Nothing on this axle may turn: it ties two legs, two feet and a tail into one rigid set. Measured from the middle of the toy, each side has the following.
- A tail clip reaches out to 10.8 and grips a 5.4 mm square.
- A leg, 4 thick, lies from 26.5 to 30.5 and has a 6.4 square hole.
- A wheel that serves as a foot lies from 30.7 to 37.7 and has a 5.5 square hole.

All the squares are in line. A child slides on the legs, then pushes on the wheels, which must stay without a tool or extra pieces. The clip must not wander sideways. If the motor stalls, the feet push on the floor with about 1.5 N at a radius of 23 mm. The axle may end up to 45 from the middle. One per toy, 100,000 a year.

Square sections do all the keying, so the axle is a single ABS moulding that steps from one square to the next.

The middle is 5.4 square for the tail. From 11 out to 26.4 it swells to 7.6; the inner ends of these blocks locate the clip with 0.2 to spare, and the outer ends are shoulders for the legs. Then come a 6.3 square for the leg and a 5.4 square for the wheel.

The ends are split by a 2 mm slot and have two barbs, 6.2 across. They pass the leg's 6.4 hole freely and snap only through the wheel's 5.5. Each half is 1.7 thick and bends 0.35 over 6.5 mm: 1.5 × 1.7 × 0.35 / 6.5² = 2.1% strain, acceptable for a few fittings.

The mould parts along the axle's middle, so the faces lean 0.7° from there. Grooves from both sides leave a 1.5 web in the thick parts.

CAD program (CadQuery, mm):

```python
"""Rear axle."""

import cadquery as cq

WALL = 1.5
DRAFT = 1
RIB_DRAFT = 0.7
PLAY = 0.2  # between faces that rub
LINK_T = 4
LINK_Y = 28.5  # middle of a leg's thickness, from the middle of the toy
WHEEL_W = 7
LEG_SQUARE = 6.3  # keys the rear axle to the legs
SQUARE = 5.4
SQUARE_BARB = 0.4
SQUARE_HEAD = 2
SQUARE_SLOT = 2
FLANGE = 7.2
BLOCK_Y = 11  # the tail's clip sits between two blocks of the rear axle


def square_bar(side, y0, y1):
    """A length of an axle, which lies along y; its faces lean in from the middle plane."""
    half = (
        cq.Workplane("XY", origin=(0, (y0 + y1) / 2, 0))
        .rect(side, y1 - y0)
        .extrude(side / 2, taper=RIB_DRAFT)
        .faces(">Z")
        .edges("|Y")
        .fillet(0.7 + (side - SQUARE) / 2)
    )
    return half.union(half.mirror("XY"))


def axle_end(shoulder, grip):
    """A split square with two barbs, from the shoulder outward."""
    half, barb, tip = SQUARE / 2, shoulder + grip, shoulder + grip + SQUARE_HEAD
    side = [(half + SQUARE_BARB, barb), (half + SQUARE_BARB, barb + 0.5), (half - 0.5, tip)]
    head = (
        cq.Workplane("XY")
        .polyline(side + [(-x, y) for x, y in side[::-1]])
        .close()
        .extrude(half - 0.5, both=True)
    )
    slot = (
        cq.Workplane("XY", origin=(0, tip, 0))
        .slot2D(2 * (WHEEL_W + SQUARE_HEAD - 0.5), SQUARE_SLOT, 90)
        .extrude(SQUARE, both=True)
    )
    return square_bar(SQUARE, shoulder - 0.2, barb + 0.1).union(head).cut(slot)


def core_grooves(y0, y1, width=SQUARE_SLOT):
    """Grooves from above and below that leave a web in the middle of an axle."""
    outline = cq.Sketch().rect(width, y1 - y0).vertices().fillet(0.6)
    depth = FLANGE / 2 + 0.3 - WALL / 2
    groove = (
        cq.Workplane("XY", origin=(0, (y0 + y1) / 2, -FLANGE / 2 - 0.3))
        .placeSketch(outline)
        .extrude(depth, taper=DRAFT)
    )
    return groove.union(groove.mirror("XY"))


shoulder = LINK_Y - LINK_T / 2 - PLAY / 2
axle = (
    square_bar(SQUARE, -BLOCK_Y - 0.2, BLOCK_Y + 0.2)
    .union(square_bar(FLANGE + 0.4, BLOCK_Y, shoulder))
    .union(square_bar(LEG_SQUARE, shoulder - 0.2, shoulder + LINK_T + PLAY))
    .union(axle_end(shoulder + LINK_T + PLAY, WHEEL_W + PLAY))
    .cut(core_grooves(BLOCK_Y + WALL, shoulder - WALL, 3.6))
    .cut(core_grooves(shoulder + 0.3, shoulder + LINK_T - 0.6, 3))
)
axle = axle.union(axle.mirror("XZ"))

result = axle.cut(core_grooves(0.5 - BLOCK_Y, BLOCK_Y - 0.5))
```
